A service hatch in the flank of an inspection robot is opened many times in its life, but the flank is only 3 mm of plastic. This piece sits behind the wall and gives the hatch's screws something lasting to hold.
- The wall's opening is 144 × 64 with 8 mm corners.
- Eight M4 × 12 screws stand round it, at the corners and side middles of a 156 × 76 rectangle. Washer, hatch, squeezed gasket and wall take up 6.3 of their length.
- Two electronic units on the hatch pass through the opening together; they measure 138 × 48.
- The screws squeeze a gasket all round, so the support must not sag between them.
- Inside the sealed body. One per robot, 120 a year.

Threads in plastic wear out, and eight loose nuts could not be reached once the hatch is on. One metal ring with all eight threads solves both, and it stiffens the wall between the screws.

It is laser-cut from 4 mm 5052 aluminium and tapped in a jig. The screws have 5.7 left behind the wall, so they use the full 4 mm, which is nearly six turns of M4.

The ring measures 168 × 88 outside, and its window repeats the wall's 144 × 64. The rim is therefore 12 wide, with every thread in its middle, 6 from either edge. The units still pass with 3 to spare at each end.

The flat face gives a broad area for bonding to the wall. Tumbling takes the burrs off, so leads and fingers are not cut. It needs no coating inside the sealed body.

CAD program (CadQuery, mm):

```python
"""Side hatch frame."""

import cadquery as cq

SIDE_HATCH = (168, 88)
HATCH_RIM = 12
FRAME_T = 4


def rounded(size, radius):
    return cq.Workplane("XY").rect(*size).extrude(-FRAME_T).edges("|Z").fillet(radius)


def round_rim(size):
    """The eight screws of a hatch."""
    return [(x * (size[0] - HATCH_RIM) / 2, y * (size[1] - HATCH_RIM) / 2) for x in (-1, 0, 1) for y in (-1, 0, 1) if x or y]


def opening(size):
    """What a hatch of that size covers."""
    return rounded([side - 2 * HATCH_RIM for side in size], 8)


size = SIDE_HATCH

frame = (
    rounded(size, 6)
    .cut(opening(size))
    .faces(">Z")
    .workplane(origin=(0, 0, 0))
    .pushPoints(round_rim(size))
    .hole(2 * 2)
)

result = frame
```
